This is the chassis plate under one segment of an indoor snake robot, 20 a year; measured from the joint axis, x forward, it holds a joint bush (14 mm outside, 5 mm body) at (0, 0) and a pinion bush (12 mm) at (25.6, 0), while above it a link sits on 4 mm dowels at (48, ±19) with M4 screws at (58, ±14), and posts take M4 at (4, ±33). Below hang wheel forks, 24 x 18 mm, on M3 at (-1, ±59) and (13, ±59); touch switches at 45° on M2 at (32.4, ±39) and (25.6, ±45.8), whose feelers the plate must back up; a sensor bracket on M3 at (40.5, ±4); and a lead clip on M4 at (25.6, -14). Motor screws with 6.8 mm heads pass at (15.1, ±18.2) and (36.1, ±18.2), lifting puts 3 kN in-plane between joint bush and dowels, and the same plate follows 102 mm behind, swinging 37° each way, all within 145 mm width.

The two bush seats matter most, because their distance sets the gear mesh. The outline is laser-cut from 6061-T6, then seats, dowel holes and threads are machined in one set-up on the mill.

Thickness is 5 mm, the length of a bush body, and the small screws get a full thread. A round lobe of 18 mm radius leaves 11 mm of metal round the joint bush: 3,000 N / (2 x 11 x 5) = 27 MPa.

The wings reach 69 mm to each side, to cover the forks. Their leading edges are swept 45°, parallel to the switches, so a wall that has pressed the feeler in meets the plate and slides along it. The sweep also makes room for the swing: at 37° a rear wing corner stays 14 mm from the next plate's edge, and the next plate's front corner, which comes closest, stays 9 mm from this plate's rear edge. Four 7.5 mm holes let the motor's screws and driver through.

The part in build123d (millimetres):

```python
"""Wing plate."""

import math
from build123d import *

LEAD_IN = 0.3
CLEARANCE = {3: 3.4, 4: 4.5}  # ISO 273 holes by thread
PLATE = 5
WING_Y, WING_NOSE, WING_LOBE, CORNER_R = 69, 72, 18, 2
POST_X = 4
POST_Y = 33
POSTS = [(POST_X, POST_Y), (POST_X, -POST_Y)]
DOWEL_D = 4
DOWELS = [(48, 19), (48, -19)]
WING_SCREWS = [(58, 14), (58, -14)]
TRACK = 118
AXLE_X = 6
FORK_L = 24
FORK_HOLES = 14
FORK_SCREWS = [(AXLE_X + along * FORK_HOLES / 2, side * TRACK / 2) for side in (1, -1) for along in (1, -1)]
BUSH_BORE = 12
BUSH_WALL = 1
HOUSING_D = BUSH_BORE + 2 * BUSH_WALL
MODULE = 0.8
PINION_TEETH = 16
GEAR_TEETH = 48
MOTOR_X = MODULE * (PINION_TEETH + GEAR_TEETH) / 2
PINION_BUSH = 10
PINION_SEAT = PINION_BUSH + 2 * BUSH_WALL
MOTOR_PCD = 42
MOTOR_HOLES = [(MOTOR_PCD / 2 * math.cos(math.radians(a)), MOTOR_PCD / 2 * math.sin(math.radians(a))) for a in (60, 120, 240, 300)]
MOTOR_SCREWS = [(MOTOR_X + x, y) for x, y in MOTOR_HOLES]
ACCESS_D = 7.5  # the motor's screws and their driver pass the wing plate
BRACKET_SCREWS = [(40.5, 4), (40.5, -4)]
SWITCH_PITCH = 9.5
SWITCH_X, SWITCH_Y, SWEEP = 29, 42.4, 45
SWITCH_SCREWS = [(SWITCH_X + along * SWITCH_PITCH / 2 * math.cos(math.radians(SWEEP)), side * (SWITCH_Y - along * SWITCH_PITCH / 2 * math.sin(math.radians(SWEEP)))) for side in (1, -1) for along in (1, -1)]
CLIP_X = 25.6
CLIP_Y = -24
BAND_REACH = 10
CLIP_SCREWS = [(CLIP_X, CLIP_Y + BAND_REACH)]


def both_sides(half):
    """The corners of an outline that is symmetric about x, from those of its left half."""
    return [*half, *[(x, -y) for x, y in reversed(half) if y]]


def round_edges(part, diameter):
    """The full circles of this diameter."""
    return part.edges().filter_by(GeomType.CIRCLE).filter_by(lambda e: abs(e.length - math.pi * diameter) < 1e-3)


def wing_outline():
    tip_front, tip_rear = AXLE_X + FORK_L / 2, AXLE_X - FORK_L / 2
    root = WING_Y - (WING_NOSE - tip_front) * math.tan(math.radians(SWEEP))
    with BuildSketch() as outline:
        Polygon(*both_sides([(WING_NOSE, root), (tip_front, WING_Y), (tip_rear, WING_Y)]), align=None)
        Circle(WING_LOBE)
        fillet(outline.vertices().filter_by(lambda v: v.X > tip_rear - 0.1), CORNER_R)
    return outline.sketch


with BuildPart() as plate:
    extrude(wing_outline(), amount=PLATE)
    for spots, d, lead_in in (([(0, 0)], HOUSING_D, BUSH_WALL), ([(MOTOR_X, 0)], PINION_SEAT, BUSH_WALL), (DOWELS, DOWEL_D, LEAD_IN)):
        with Locations(*spots):
            Hole(d / 2)
        chamfer(round_edges(plate, d).group_by(Axis.Z)[-1], lead_in)
    for spots, d in ((WING_SCREWS + POSTS, CLEARANCE[4]), (MOTOR_SCREWS, ACCESS_D), (CLIP_SCREWS, 4), (FORK_SCREWS + BRACKET_SCREWS, 3), (SWITCH_SCREWS, 2)):
        with Locations(*spots):
            Hole(d / 2)

result = plate.part
```
